A tow pin runs in two bushes, each in its own block. This side plate joins the blocks, keeps the bushes in line and carries the gear motor that lowers the pin. Heights are from the motor's shaft.

- Block centres are 49 mm up and 98.5 mm down. Each block is 64 mm wide and has two M5 threads, 24 mm either side of the middle.
- Each block also has two pressed dowels of 4.004 to 4.012 mm, 12 mm either side. Their spacing may be off by 0.07 mm against this part.
- Motor: on the outside, with a 13 mm boss and four M4 threads, 15 mm either side, 13 mm up and 35 mm down.
- A crank turns on the inside, 5 mm from the motor's face.
- The deck is 64 mm up.
- The lower block pushes sideways, in the plate's plane, with 137 N.
- 150 a year.

Two round holes per block would not do, because a spacing error of 0.07 mm is more than a close fit allows. Each block gets one reamed hole of 4.03 mm and one slot, 5 × 4.05 mm, that points at the hole. The slot gives 0.5 mm along the pair and stays close across it, so the bushes still line up.

The plate is 3 mm S235, 169 × 64 mm, cut by laser. The holes and slots for the dowels are finished on a mill in one set-up, with the countersinks. Zinc plating would close these fits, so they are masked.

The motor's screws are sunk flush on the inside, where the crank passes 2 mm from the plate. A 14 mm hole clears the boss.

The block's push bends the plate with 137 × 0.1475 = 20 N m. Across the upper row of holes that is about 15 MPa, even if this plate carries it alone.

The model, in build123d:

```python
"""Motor cheek."""

import math
from build123d import *

DECK = 400
PIN_STROKE = 40
SLIDE_Z = 306
BLOCK_W = 64
BLOCK_T = 30
BLOCK_SCREWS = 48
FOOT_Z = 230
FOOT_T = 15
CHEEK_T = 3
BLOCK_DOWEL, BLOCK_DOWELS = (4, 12), 24  # two in each block line the bushes up
DOWEL_HOLE, DOWEL_SLOT = BLOCK_DOWEL[0] + 0.03, (BLOCK_DOWEL[0] + 1, BLOCK_DOWEL[0] + 0.05)  # the motor cheek slips over each pair by a reamed hole and a slot that points at it
OVERRUN = 4  # the roller rises so far clear of the slide plate, so that a pin that snaps up doesn't strike it
THROW = (PIN_STROKE + OVERRUN) / 2
ROLLER_D = 16
PIN_CRANK_Z = SLIDE_Z + ROLLER_D / 2 + THROW
CLEAR = {3: 3.4, 4: 4.5, 5: 5.5, 6: 6.6, 8: 9, 10: 11}
SINK = 2.24  # countersink for ISO 10642, times the thread
WORM_BOX_L = 58  # gearbox length
WORM_END = 18  # from the shaft to the gearbox's far end
WORM_BOSS = 13  # diameter of the bush round the shaft
WORM_HX = 48  # fixing holes, along the gearbox
WORM_HY = 30  # fixing holes, across
UP = (0, 0, 1)
DOWN = (0, 0, -1)
LEFT = (1, 0, 0)
UNDER = (Align.CENTER, Align.CENTER, Align.MAX)
SIDES = (1, -1)


def at(point, z=UP, x=None):
    return Plane(origin=point, z_dir=z, x_dir=x).location


def grid(size, centre=(0, 0)):
    return [(centre[0] + i * size[0] / 2, centre[1] + j * size[1] / 2) for i in SIDES for j in SIDES]


def outline(points):
    """A closed outline of (x, y) or (x, y, corner radius)."""
    with BuildSketch() as sketch:
        with BuildLine():
            Polyline(*[p[:2] for p in points], close=True)
        make_face()
        for p in points:
            if len(p) > 2:
                fillet(sketch.vertices().sort_by_distance(p[:2])[0], p[2])
    return sketch.sketch


def chamfered(profile):
    """A turned profile of (diameter, z) or (diameter, z, chamfer), with each chamfer as two points."""
    points = []
    for before, (d, z, *size), after in zip([profile[-1], *profile], profile, [*profile[1:], profile[0]]):
        for near in (before, after) if size else ():
            share = size[0] / math.hypot((near[0] - d) / 2, near[1] - z)
            points.append((d + (near[0] - d) * share, z + (near[1] - z) * share))
        points += [] if size else [(d, z)]
    return points


def half_section(profile):
    return Plane.XZ * outline([(d / 2, z) for d, z in chamfered(profile)])


def turned(profile):
    with BuildPart() as piece:
        revolve(half_section(profile), Axis.Z)
    return piece.part


WORM_HOLES = grid((WORM_HX, WORM_HY), (WORM_END - WORM_BOX_L / 2, 0))  # along the gearbox and across it
BLOCK_HOLE_Z = (DECK - BLOCK_T / 2, FOOT_Z + FOOT_T / 2)
CHEEK_DOWELS = [(z, side * BLOCK_DOWELS / 2) for z in BLOCK_HOLE_Z for side in SIDES]
CHEEK_HOLES, CHEEK_SLOTS = CHEEK_DOWELS[::2], CHEEK_DOWELS[1::2]


def cheek():
    """A side plate of the unit: x is the height above the floor."""
    with BuildSketch() as sketch:
        with Locations(((FOOT_Z + DECK - 1) / 2, 0)):
            RectangleRounded(DECK - 1 - FOOT_Z, BLOCK_W, 3)
        with Locations(*[(z, side * BLOCK_SCREWS / 2) for z in BLOCK_HOLE_Z for side in SIDES]):
            Circle(CLEAR[5] / 2, mode=Mode.SUBTRACT)
    return sketch.sketch


def worm_holes():
    """What a plate under z = 0 loses to a gear motor behind it; the screws lie flush, under the crank."""
    sunk = turned([(0, 0), (4 * SINK, 0), (CLEAR[4], (CLEAR[4] - 4 * SINK) / 2), (CLEAR[4], -CHEEK_T), (0, -CHEEK_T)])
    with BuildPart() as holes:
        Cylinder(WORM_BOSS / 2 + 0.5, CHEEK_T, align=UNDER)
        with Locations(*WORM_HOLES):
            add(sunk)
    return holes.part


with BuildPart() as plate:
    extrude(cheek(), CHEEK_T)
    add(at((PIN_CRANK_Z, 0, 0), DOWN, LEFT) * worm_holes(), mode=Mode.SUBTRACT)
    with Locations(*CHEEK_HOLES):
        Hole(DOWEL_HOLE / 2)
    with BuildSketch():
        with Locations(*CHEEK_SLOTS):
            SlotOverall(*DOWEL_SLOT, rotation=90)
    extrude(amount=CHEEK_T, mode=Mode.SUBTRACT)

result = plate.part
```
